Please draw the cover for the outside of a robot's hip joint. Behind it six M6 screws join the thigh to its drive, and service staff must reach them without tools for the cover itself. The thigh has a flat, round seat of Ø93, which is our datum. In its middle is a well of Ø52, 19 mm deep, whose bottom 6 mm are taken by the screw heads. The cover moves with the thigh, sees only knocks and hand force, and must stay put while the robot walks. 400 a year are needed, for indoor use.

Removal by hand decides the shape. A push-in cap with a smooth face would be hard to grip, so a raised bar runs across it: about 80 mm long at the face, and 10 mm proud of it. A low bar that narrowed from 26 to 16 mm would do to twist the cap, but not to pull it: its long sides would slope about 47° from the line of pull, and the fingers slide off. So the bar widens instead, from 16 mm at the face to 20 mm at the top, and the fingers catch under it.

A spigot holds the cap in the well. It is 10 mm deep and tapers over the last millimetre, which leaves 3 mm above the screw heads. Its bore is 49 mm. A plain spigot with 0.15 mm of squeeze wouldn't hold reliably: powder printing keeps such a diameter only to about ±0.3 mm, so one cap might be 0.15 mm loose and fall out, and another 0.45 mm tight and stick. So the spigot is slit into twelve fingers of Ø51.5 with a bead of Ø52.5 round their ends; these spring in by 0.1 to 0.4 mm each and grip over the whole spread. At 0.1 mm they press on the well with about 17 N together, which at a friction of 0.3 holds the cap with 5 N, over ten times its weight of 0.4 N; if half of that creeps away in time, five times its weight is left. At 0.4 mm the cap comes out with some 20 N, and the fingers, thanks to their length, stretch by only about 1%.

The flange is Ø92, so it sits in the seat with 0.5 mm all round. It is 5 mm thick with a bevelled rim, and hollowed to 3 mm between the spigot's walls. PA12 takes knocks well, and powder printing makes the hollow and the bar in one piece.

The part in CadQuery (millimetres):

```python
"""Hip cap. Covers the pitch output's screws; the rib is a grip to pull it off by."""

import cadquery as cq

HIP_FINGERS = (12, 51.5, 52.5, 2)  # they spring in and grip the well: count, outside, bead, slit between them
HIP_WELL = 52
HIP_CAP_D = 92


def spun(profile):
    """Revolves (diameter, z) corners about z."""
    return cq.Workplane("XZ").polyline([(d / 2, z) for d, z in profile]).close().revolve(360, (0, 0), (0, 1))


count, finger, bead, slit = HIP_FINGERS
piece = spun([(0, 5), (HIP_CAP_D - 5, 5), (HIP_CAP_D, 3), (HIP_CAP_D, 0), (finger, 0), (finger, -7.5), (bead, -8.5), (bead, -9), (HIP_WELL - 1, -10), (HIP_WELL - 3, -10), (HIP_WELL - 3, 2), (0, 2)])
slits = cq.Workplane("XY").polarArray(HIP_WELL / 2, 0, 360, count).rect(6, slit).extrude(-11)
rib = (
    cq.Workplane("XY", origin=(0, 0, 4))
    .rect(82, 15.6)
    .workplane(offset=11)
    .rect(64, 20)  # wider at the top, for a hand to catch under
    .loft(ruled=True)
)

result = piece.cut(slits).union(rib)
```
